Requirements for the outer half of an arm joint on a cargo drone, 900 a year. Datum: the joint plane on the arm's axis, x outward, y toward the hinge pin.

- It turns by 110 degrees on a 6 mm vertical pin at y = 14, inside a fork with an 18.2 mm slot that leaves 10 mm of room round the pin.
- The fork's half has a flat stop face at x = 0, and beyond the pin a face cut back by 55 degrees.
- A locking sleeve screws on from the hub side with a 52 x 4 mm stub trapezoidal thread and ends at x = 24. Its bore is 49.7 mm up to x = 2, then relieved to 52.5 mm up to x = 8, where its thread begins.
- The outer arm tube, 40 mm outside, starts at x = 17. It is bonded and riveted.
- Thrust bends the joint with 132 N m; the pin should only guide.
- Power leads in a 13 mm wrap pass through and flex at every fold.
- Grit gets in, and the joint is worked daily by hand.

Thrust tries to open the joint at its underside, and the thread has to hold it shut. At 51 mm mean diameter, 132 N m makes a peak pull of 65 N per mm of circumference. About three turns engage at the underside, each bearing on roughly 1 mm of depth, so the flanks see some 20 MPa. Aluminium is strong enough, and I turn the part from 6061-T6, with thread and sleeve seat in one chucking so that they run true. Bare, it would gall on the sleeve, which is aluminium too, and grit would hasten that. So both are hard-anodised, with the sizes holding after coating, and thread and seat are kept greased.

The tongue is milled to 18 mm and rounded to 6.5 mm about the pin. Its hole is 6.1 mm, deliberately free, so the faces meet before the pin takes load. Flat face and 55 degree bevel match the fork's and stop the arm at both ends.

Behind the thread the body drops to 45 mm. The tube sits 45 mm deep in a 40.2 mm bore, and a slit 24 mm long lets a clamp ring close the mouth. The 15 mm lead way is bevelled where it opens into the tube, against chafing. Its other mouth, in the joint face, is rounded to 1 mm, for the leads bend there at every fold, and a square edge would saw at their wrap. I turn the round before the tongue is milled, so the way is 17 mm wide under the tongue. That leaves 2.45 mm of metal beside the pin's hole, enough for a pin that only guides. The edge that milling leaves on the tongue there is blended by hand.

The model, in CadQuery:

```python
"""Folding half."""

import math
import cadquery as cq

TUBE_D = 40
TUBE_FIT = 0.2  # play of a drawn tube in its socket, and room for the glue
SLIT = 2
RIVET_HOLE = 4.1


def polar(r, angle):
    return (r * math.cos(math.radians(angle)), r * math.sin(math.radians(angle)))


FOLD_ANGLE = 110
PIN_Y = 14
PIN_EYE = 6.1
KNUCKLE_R = 6.5
KNUCKLE_ROOM = 10
KNUCKLE_FILLET = 3
TONGUE = 18
FOLD_WEB, FOLD_WAY, WAY_BEVEL = 17, 15, 1.5
WAY_ROUND = 1  # at the way's mouth in the joint face, where the leads bend
SOCKET_D = 45
FOLDING_L = 62
LOCK_D = 52
LOCK_PITCH = 4
LOCK_MEAN, LOCK_CORE, LOCK_ROOT, LOCK_FLANK, LOCK_PLAY = 51, 49.9, 52.3, 15, 0.3  # core and root are the sleeve's
LOCK_THREAD = (6, 22)
SEAT_D = 49.7
SEAT_PLAY = 0.08
SLEEVE_D = 56
FOLD_RIVETS, FOLD_SLITS = (-79, 54), (12, 24)


def knuckle_waste(side):
    """What is milled off a hinge half that lies on that side of the joint: the flat face stops the arm straight, the bevel stops it folded."""
    bevel = polar(SEAT_D / 2, 90 - side * FOLD_ANGLE / 2)
    far = -side * SEAT_D / 2
    plane = cq.Workplane("XY", origin=(0, 0, -SEAT_D))
    knuckle = plane.center(0, PIN_Y).circle(KNUCKLE_R).extrude(2 * SEAT_D)
    reach = KNUCKLE_R + 0.5
    return (
        plane.polyline([(0, PIN_Y), (bevel[0], PIN_Y + bevel[1]), (far, PIN_Y + bevel[1]), (far, -SEAT_D), (0, -SEAT_D)])
        .close()
        .extrude(2 * SEAT_D)
        .cut(knuckle)
        .edges("|Z")
        .edges(cq.selectors.BoxSelector((-reach, PIN_Y - reach, -1), (reach, PIN_Y + reach, 1)))
        .fillet(KNUCKLE_FILLET)
    )


def groove_width(d, inside):
    """Of the lock's thread at a diameter, in the sleeve or on the folding half."""
    return (LOCK_PITCH + LOCK_PLAY) / 2 + (LOCK_MEAN - d if inside else d - LOCK_MEAN) * math.tan(math.radians(LOCK_FLANK))


def lock_grooves(inside):
    """The thread's groove about z, turn by turn; the sleeve's lies half a pitch on, less the play that tightening takes up."""
    mouth, floor = (LOCK_CORE - 0.4, LOCK_ROOT) if inside else (LOCK_D + 0.4, SEAT_D)
    side = [(d / 2, groove_width(d, inside) / 2) for d in (mouth, floor)]
    path = cq.Wire.makeHelix(LOCK_PITCH, LOCK_PITCH, LOCK_MEAN / 2)
    turn = cq.Workplane("XZ").polyline(side + [(r, -z) for r, z in side[::-1]]).close().sweep(path, isFrenet=True)
    first = LOCK_THREAD[0] - (LOCK_PLAY if inside else LOCK_PITCH) / 2
    return [turn.val().moved(cq.Location((0, 0, first + i * LOCK_PITCH))) for i in range((LOCK_THREAD[1] - LOCK_THREAD[0]) // LOCK_PITCH + 1)]


def folding_half_profile():
    r, seat, crest, hole, way = SOCKET_D / 2, (SEAT_D - SEAT_PLAY) / 2, LOCK_D / 2, (TUBE_D + TUBE_FIT) / 2, FOLD_WAY / 2
    a, b = LOCK_THREAD
    # a radius, drawn in steps of 15 degrees; from there the way stays wide under the tongue
    mouth = [(WAY_ROUND + x, way + WAY_ROUND + y) for x, y in [polar(WAY_ROUND, angle) for angle in range(270, 179, -15)]]
    return [(-KNUCKLE_R, way + WAY_ROUND), (-KNUCKLE_R, seat - 0.5), (0, seat - 0.5), (1, seat), (a - crest + seat, seat), (a, crest), (b - crest + seat, crest), (b, seat), (b, r),
            (FOLDING_L - 0.5, r), (FOLDING_L, r - 0.5), (FOLDING_L, hole + 0.5), (FOLDING_L - 0.5, hole), (FOLD_WEB, hole), (FOLD_WEB, way + WAY_BEVEL), (FOLD_WEB - WAY_BEVEL, way), *mouth]


def socket_cuts(mouth, slit, rivet):
    rivet_hole = cq.Workplane("XZ", origin=(rivet, SLEEVE_D / 2, 0)).circle(RIVET_HOLE / 2).extrude(SLEEVE_D)
    slot = cq.Workplane("XY", origin=(mouth, 0, -SOCKET_D / 2 - 4)).slot2D(2 * slit, SLIT).extrude(8)
    return rivet_hole, slot


half = cq.Workplane("XY").polyline(folding_half_profile()).close().revolve(360, (0, 0, 0), (1, 0, 0))
for groove in lock_grooves(False):
    half = half.cut(groove.moved(cq.Location(cq.Plane.named("YZ"))))
half = half.cut(knuckle_waste(1))

room = cq.Workplane("XY", origin=(0, PIN_Y, TONGUE / 2)).circle(KNUCKLE_ROOM).extrude(SEAT_D - TONGUE / 2)
half = half.cut(room).cut(room.mirror("XY"))

pin_eye = cq.Workplane("XY", origin=(0, PIN_Y, -TONGUE / 2)).circle(PIN_EYE / 2).extrude(TONGUE)
half = half.cut(pin_eye)

for tool in socket_cuts(FOLDING_L, FOLD_SLITS[1], FOLD_RIVETS[1]):
    half = half.cut(tool)

result = half
```
